Each stator tooth of a 200 V motor needs a cap at both ends, over which its coil is wound. Take the core's end face and the motor's axis as datum; radii run along the tooth.

- Tooth: 5.4 mm wide, its tip at radius 18, with a 1.6 mm hole at radius 33.2.
- Coil: 0.75 mm wire under tension, from radius 20.7 to 32.3. Its end turns build up 1.5 mm thick at the inside and 4.3 at the outside.
- Wire to iron: at least 2.5 mm of creepage.
- Slot liners: PET, 0.25 mm thick, in the slots before the caps go on. They lie against the tooth's sides and stand 2.3 mm out of the core at each end.
- A connection board rests 7.8 mm above the core's end.
- Keep outside radius 18 and inside radius 35.5.
- Hot winding, then impregnating varnish.
- 480,000 a year, the same piece at both ends.

Glass-filled PBT, flame-rated V0, stands the winding's heat and pressure. Moulding is the natural process for nearly half a million small pieces.

A saddle as wide as the tooth lifts the wire 3 mm off the iron. At its sides, where the wire turns down into the slots, the creepage runs over the liner's edge: 2.3 mm along it and 0.25 across make 2.55, just above the 2.5 asked. The 0.05 mm to spare is less than the lengths of liner and core vary, so centring the liners isn't enough. They must be cut 0.6 mm longer, to stand 2.6 mm out and make 2.85, and be held centred within 0.2 mm while the coil is wound. The saddle's upper edges have R0.7, so that the first turn doesn't kink.

Two walls keep the coil in place. The inner one is 6 mm high, above end turns that reach about 4.5 there. The outer one is 7.8 mm high, clears the 7.3 mm reached at the outside, and carries the board. It is 12 mm wide, as the coil is broadest there.

A 1.5 mm peg, 2 mm long, finds the tooth's hole. With 0.1 mm of play it sets the cap's place but doesn't grip, so the winding fixture must press the cap down until the wire holds it. The liners on both sides of the saddle are too limp to keep it from turning when the first turn pulls it sideways, so the fixture must also hold the outer wall by its ends. The mould parts at the underside, and the walls have 0.6 degrees of draft.

CAD program (build123d, mm):

```python
"""Tooth insulator."""

from build123d import *

LEAD = 0.5
DRAFT = 1.5
TOOTH = 5.4
PEG_RADIUS = 33.2
PEG_D = 1.5
PEG = 2
COIL_FROM = 20.7
CAP_T, CAP_R, CAP_DRAFT = 3, 0.7, 0.6
CAP_INNER, CAP_OUTER = (18.9, COIL_FROM, TOOTH, 6), (32.7, 34.1, 12, 7.8)  # walls: from, to, width, height


def disc(diameter, at=(0, 0)):
    with BuildSketch() as circle, Locations(at):
        Circle(diameter / 2)
    return circle.sketch


def drafted(sketch, start, end, angle):
    """The sketch extruded from the level start to the level end, narrowing by the angle."""
    with BuildPart() as prism:
        for face in sketch.faces():
            extrude(face if face.normal_at().Z > 0 else -face, abs(end - start), taper=angle)
        if end < start:
            mirror(about=Plane.XY, mode=Mode.REPLACE)
    return Pos(0, 0, start) * prism.part


with BuildPart() as cap:
    with BuildSketch(Plane.XZ.offset(-CAP_INNER[1] + LEAD)) as saddle:
        Rectangle(TOOTH, CAP_T, align=(Align.CENTER, Align.MIN))
        fillet(saddle.vertices().group_by(Axis.Y)[-1], CAP_R)
    extrude(amount=CAP_INNER[1] - CAP_OUTER[0] - 2 * LEAD)
    for near, far, width, height in (CAP_INNER, CAP_OUTER):
        with BuildSketch(mode=Mode.PRIVATE) as wall, Locations((0, (near + far) / 2)):
            Rectangle(width, far - near)
        add(drafted(wall.sketch, 0, height, CAP_DRAFT))
    add(drafted(disc(PEG_D, (0, PEG_RADIUS)), 0, -PEG, DRAFT))

result = cap.part
```
